At three joints of a hydraulic robot, oil leaves a fixed spindle and enters a link that turns round it by up to 122 degrees. This piece is fixed to the link and takes the oil over: pressure at 21 MPa, and return.

Datum: joint axis and the link's face, z outward, x along the link.

- Spindle: 24.84 mm, to turn freely in a 25 mm bore, ending at z = 34, ring channels at z = 13.5 and 24.5, slipper seals at 8, 19 and 30. A shaft step and circlip, 38 across, stand up to z = 3.5.
- Two rigid 8 mm tubes with O-rings leave along x at y = 0, z = 13.5 and 24.5; their ends lie at x = 36 and need 10 mm of socket.
- Link: M4 threads at x = 37, y = ±15, and a 4 mm dowel at x = 37, y = 0.
- A cover stands 36.5 above the link's face.

Six a year.

The seals rub in this piece, so its bore needs a hard and smooth surface: 7075-T6, milled, with the bore honed, hard anodised and polished. The dowel hole and the tube sockets are masked: a coat of 0.04 mm would close the 4.03 mm dowel hole to 3.99, and the dowel would not enter.

The body is a 46 mm round, 35 high, with 10.5 mm of wall round the bore. In so thick a wall the hoop stress is greatest inside, at the 0.6 mm deep grooves: 21 × (23² + 13.1²) / (23² − 13.1²) = 41 MPa, against a yield of about 500. A recess 40 across and 4 deep clears the shaft step and the circlip.

A nose 16 wide reaches to x = 46 and holds both tube sockets one above the other, with 4 mm of wall beside each. From there 5 mm drillings run straight into the bore. They open into ramped grooves, so no seal crosses a sharp port edge on assembly, and the bore's mouth has a 1 mm lead.

Oil pushes the pressure socket away from its tube with 21 × π/4 × 8² = 1.06 kN. The dowel takes this at 84 MPa in shear. At the upper tube the push also tips the guide, with 1.06 × 24.5 = 26 N m. The two screws in the 8 mm flange hold it down: on a lever of 15 mm, from where the flange bears on the link, that is 0.9 kN each, well below an M4 screw's preload of about 4 kN.

CAD program (build123d, mm):

```python
"""Oil guide. Turns with the link on the spindle's end, and leads pressure and return into two tubes. The branches for `aside` draw another guide; here it is 0."""

import math
from typing import NamedTuple
from build123d import *

PLUGS = {6: 6.5, 8: 8.5, 10: 11}  # ball expander plugs: diameter, length
DOWELS = {4: 10, 6: 16}
SPINDLE_D = 25
CHANNELS = (13.5, 24.5)
OIL_WAY = 5
RELIEF_DEPTH, RELIEF_FLOOR, RELIEF_RAMP = 0.6, 4.4, 1  # ports open into a ramped groove, so that no seal rides over their edges
GUIDE_R, GUIDE_H, GUIDE_MOUTH, GUIDE_SCREWS, FLANGE_T = 23, 35, 46, (37, 15), 8
GUIDE_FLANK = 10  # from the tubes to a plugged face; it has no effect where aside is 0, as here
TUBE_D = 8
SOCKET = 10
SEAL_LEAD = 1
O, X, Y, Z = Vector(0, 0, 0), Vector(1, 0, 0), Vector(0, 1, 0), Vector(0, 0, 1)
ZX = Plane(O, x_dir=X, z_dir=-Y)  # sketches in x and z; extrudes towards -y


def polar(radius, degrees):
    return Vector(radius * math.cos(math.radians(degrees)), radius * math.sin(math.radians(degrees)), 0)


def heading(way):
    return math.degrees(math.atan2(way.Y, way.X))


def rim(points):
    """A closed wire through corners (x, y, radius), counter-clockwise."""
    corners = [(Vector(p[0], p[1], 0), p[2] if len(p) > 2 else 0) for p in points]
    if sum(a.cross(b).Z for (a, _), (b, _) in zip(corners, corners[1:] + corners[:1])) < 0:
        corners.reverse()
    ends, edges = [], []
    for k, (p, r) in enumerate(corners):
        back, on = (corners[k - 1][0] - p).normalized(), (corners[(k + 1) % len(corners)][0] - p).normalized()
        half = math.acos(max(-1, min(1, back.dot(on)))) / 2
        reach = r / math.tan(half) if r else 0
        ends.append((p + back * reach, p + (back + on).normalized() * (r / math.sin(half) - r) if r else None, p + on * reach))
    for k, (start, middle, end) in enumerate(ends):
        if middle is not None:
            edges.append(Edge.make_three_point_arc(start, middle, end))
        if (ends[(k + 1) % len(ends)][0] - end).length > 1e-6:
            edges.append(Edge.make_line(end, ends[(k + 1) % len(ends)][0]))
    return Wire(edges)


def outline(points, plane=Plane.XY):
    return plane * Face(rim(points))


def belt(circles, plane=Plane.XY):
    """The face inside a belt that runs counter-clockwise round circles (x, y, radius); a negative radius is a hollow."""
    runs = []
    for (xa, ya, ra), (xb, yb, rb) in zip(circles, circles[1:] + circles[:1]):
        span = Vector(xb - xa, yb - ya, 0)
        out = heading(span) - math.degrees(math.acos((ra - rb) / span.length))
        runs.append((Vector(xa, ya, 0) + polar(ra, out), Vector(xb, yb, 0) + polar(rb, out), out))
    edges = []
    for k, (x, y, r) in enumerate(circles):
        before, after = runs[k - 1], runs[k]
        if r:
            turn = (after[2] - before[2]) % 360 - (360 if r < 0 else 0)
            edges.append(Edge.make_three_point_arc(before[1], Vector(x, y, 0) + polar(r, before[2] + turn / 2), after[0]))
        edges.append(Edge.make_line(after[0], after[1]))
    return plane * Face(Wire(edges))


def section_of(profile):
    """The half section (radius, z) of a turned piece, to revolve about z."""
    return outline(profile, ZX)


CLEARANCE = {3: 3.4, 4: 4.5, 5: 5.5, 6: 6.6, 8: 9}
POINT = 0.5 / math.tan(math.radians(59))  # a drill's point, in diameters


class Bore(NamedTuple):
    """A hole from `at`, `depth` deep at its full diameter. kind: drilled, reamed, flat, the tapered seat of a port's O-ring, or a relief round `at` inside a bore.
    thread: (size, pitch, depth). fitting: what closes it. ramp: the length of a lead that is flatter than 45 degrees."""
    at: Vector
    along: Vector
    d: float
    depth: float
    kind: str = "drilled"
    thread: tuple = ()
    lead: float = 0
    through: bool = False
    fitting: str = ""
    ramp: float = 0

    @property
    def pilot(self):
        return self.d if self.kind != "reamed" else round(self.d - 0.3, 1) if self.d <= 13 else math.floor(2 * self.d - 0.2) / 2

    def within(self, frame):
        return self._replace(at=frame.point(self.at), along=frame.way(self.along))

    def solid(self):
        r, top = self.d / 2, (self.thread[0] if self.thread else self.d) / 2
        if self.kind == "relief":
            half = [(0, RELIEF_FLOOR / 2 + RELIEF_RAMP), (r, RELIEF_FLOOR / 2 + RELIEF_RAMP), (r + RELIEF_DEPTH, RELIEF_FLOOR / 2)]
            return Plane(self.at, z_dir=self.along).location * Solid.revolve(section_of(half + [(u, -z) for u, z in reversed(half)]), 360, Axis.Z)
        side = [(top + self.lead, 0), (top, self.ramp or self.lead)] if self.lead else [(top, 0)]
        if self.thread and self.thread[2] < self.depth:
            side += [(top, self.thread[2]), (r, self.thread[2])]
        side += [(top if self.thread and self.thread[2] >= self.depth else r - (self.depth - self.ramp) * (self.kind == "seat"), self.depth)]
        if self.through or self.kind in ("flat", "seat"):
            side += [(0, self.depth)]
        elif self.kind == "reamed":
            side += [(self.pilot / 2, self.depth), (0, self.depth + POINT * self.pilot)]
        else:
            side += [(0, self.depth + POINT * self.d)]
        return Plane(self.at, z_dir=self.along).location * Solid.revolve(section_of([(0, 0), *side]), 360, Axis.Z)


def drilled(at, along, d, depth, through=False, **more):
    return Bore(Vector(at), Vector(along).normalized(), d, depth, through=through, **more)


def passing(at, along, screw, depth):
    return drilled(at, along, CLEARANCE[screw], depth, True)


def reamed(at, along, d, depth, through=True, lead=0.5):
    return drilled(at, along, d, depth, through, kind="reamed", lead=lead)


def sunk(at, along, d, depth, lead=0):
    return drilled(at, along, d, depth, kind="flat", lead=lead)


def gallery(at, along, d, depth):
    """An oil drilling, and the step at its mouth on which an expander plug is set."""
    size = min(size for size in PLUGS if size > d + 0.5)
    return [drilled(at, along, size, PLUGS[size], fitting=f"Plug {size}"), drilled(Vector(at) + Vector(along) * PLUGS[size], along, d, depth - PLUGS[size])]


def relief(at, along, d=SPINDLE_D):
    return drilled(at, along, d, 0, kind="relief")


def dowel_hole(at, along, d):
    """The half of the dowel that stands out of the link slips in here."""
    return reamed(at, along, d + 0.03, DOWELS[d] / 2 + 0.5, False, 0.3)


def socket(at, along, d, depth):
    """The seat of an oil tube, and the drilling that goes on from it."""
    return [reamed(at, along, TUBE_D, SOCKET, False), drilled(Vector(at) + Vector(along) * SOCKET, along, d, depth - SOCKET)]


def drillings(holes):
    return [hole.solid() for hole in holes]


def handed(part, side):
    """Handed pieces are drawn for the right; the left is their mirror image."""
    with BuildPart() as piece:
        add(part)
        if side == "left":
            mirror(about=Plane.XY, mode=Mode.REPLACE)
    return piece.part


def guide_holes(aside):
    holes = [reamed(Z * 4, Z, SPINDLE_D, GUIDE_H - 4, lead=SEAL_LEAD), sunk(O, Z, 40, 4), dowel_hole((GUIDE_SCREWS[0], aside, 0), Z, 4)]
    holes += [passing((GUIDE_SCREWS[0], aside + s * GUIDE_SCREWS[1], FLANGE_T), -Z, 4, FLANGE_T) for s in (-1, 1)]
    for z in CHANNELS:
        holes += socket((GUIDE_MOUTH, aside, z), -X, OIL_WAY, GUIDE_MOUTH - (4 if aside else 10)) + [relief(Z * z, Z)]
        holes += gallery((4, aside + GUIDE_FLANK, z), -Y, 5.2, aside) if aside else []
    return holes


aside = 0
side = "right"

mouth, (x, y), flank = GUIDE_MOUTH, GUIDE_SCREWS, aside + GUIDE_FLANK
if aside:
    body, foot = [(25, aside - 16, -8), (mouth - 1, aside - 7, 1), (mouth - 1, flank - 1, 1), (-1, flank - 2, 2)], [(x - 4, aside + y, 5), (-1, flank - 2, 2)]
else:
    body, foot = [(27, -15, -7), (mouth - 1, -7, 1), (mouth - 1, 7, 1), (27, 15, -7)], []
with BuildPart() as guide:
    extrude(belt([(0, 0, GUIDE_R), *body]), GUIDE_H)
    extrude(belt([(0, 0, GUIDE_R), (mouth - 5, aside - y, 5), (mouth - 5, aside + y, 5), *foot]), FLANGE_T)
    add(drillings(guide_holes(aside)), mode=Mode.SUBTRACT)

result = handed(guide.part, side)
```
